Between the two side plates of a fruit conveyor, 424 mm apart inside, these bars hold the plates at their distance and carry the sheet on which the belt slides. Measured up from the roller axis, one M6 screw comes through each plate at 18 mm and the sheet's underside lies at 59.5 mm, held by two M4 screws 140 mm either side of the middle; a bar carries some 60 N of belt and fruit. It works outdoors, and 140 are needed a year.

The bar has to reach from the plate screws up to the sheet, 41.5 mm, and still have metal below the screws. A 50 mm high flat bar on edge does that, with its screw holes 8.5 mm above its lower edge.

At 15 mm thick it leaves 4.5 mm beside an M6 thread in the end. Strength doesn't come into it: 60 N in the middle of 424 mm gives 6.4 N m and about 1 MPa.

It is stock 6061-T6 flat bar, sawn square to 424 mm, so its length alone sets the distance between the plates. The M6 holes are 20 mm deep in each end and the two M4 holes 12 mm deep in the upper edge, all tapped in a jig. Powder coating covers it, with the four tapped holes plugged so that the screws still enter.

The part in OpenSCAD (millimetres):

```openscad
// Bed bar.

$fn = 96;
eps = 0.01;

ROLLER_D = 127;
SIDE_GAP = 7;
BED_T = 4;
BED_BAR = [15, 50];
BED_BAR_Z = 18;
BED_SCREW_IN = 60;
INCLINE_WIDTH = 400;

// It runs along z between the side plates, and carries the bed on its +x edge; x = 0 is its mid-height, 34.5 above the roller axis.
module bed_bar(width) {
    thick = BED_BAR[0];
    high = BED_BAR[1];
    length = width + 10 + 2 * SIDE_GAP;
    screw = BED_BAR_Z - ROLLER_D / 2 + BED_T + high / 2;

    difference() {
        translate([-high / 2, -thick / 2, 0])
            cube([high, thick, length]);

        for (z = [-eps, length - 20])
            translate([screw, 0, z])
                cylinder(d = 6, h = 20 + eps);

        for (side = [-1, 1])
            translate([high / 2 - 12, 0, length / 2 + side * (width / 2 - BED_SCREW_IN)])
                rotate([0, 90, 0])
                    cylinder(d = 4, h = 12 + eps);
    }
}

bed_bar(INCLINE_WIDTH);
```
